A petrol hose, 10 mm outside, crosses above a moving rubber track on our sprayer. If it sags or is snagged, the track will cut it. Design what holds it up.

The hose runs level and straight for 269 mm, at 29 degrees to the direction of travel. Take its inboard end as zero. The rear face of a steel cross-member crosses the line at 203 and its front face at 243. The member's underside is 8 mm above the hose's centre. Fix to that member only. The track's back runs 52 below the hose's centre.

At assembly the hose has no end fittings yet. Allow a 100 N pull from a twig at the worst point. Mud, petrol drips and washing are normal. We need 300 a year.

A clip or two would leave the hose bare between them, just where the track runs. A tube covers it all round and also holds it straight.

The hose's centre is 8 mm below the cross-member, so a tube of 16 outside just touches it and can be welded there. With a 1.5 wall the bore is 13, which leaves 3 mm for threading a 10 mm hose. The tube's underside stays 44 above the track.

It is 200 long and leaves about 34 of hose free at each end for the bends. Only its forward end reaches the cross-member, so it is a cantilever of about 169. A 100 N pull at the tip bends it by 17 N m, or 75 MPa, which S235 bears easily.

It is sawn from stock tube and tumbled, because a burr at the mouth would chafe the hose. It is powder-coated only once it is welded on, together with the cross-member, because a coat would spoil the weld.

The model, in OpenSCAD:

```openscad
// Hose guard. z runs along the hose, from the tube's forward end at 234 on the brief's line back to 34.

$fn = 96;

HOSE_GUARD_D = 16;
HOSE_GUARD_WALL = 1.5;
HOSE_GUARD_L = 200;
eps = 0.01;

module disc(d, bore, t) {
    difference() {
        cylinder(d = d, h = t);
        translate([0, 0, -eps])
            cylinder(d = bore, h = t + 2 * eps);
    }
}

disc(HOSE_GUARD_D, HOSE_GUARD_D - 2 * HOSE_GUARD_WALL, HOSE_GUARD_L);
```
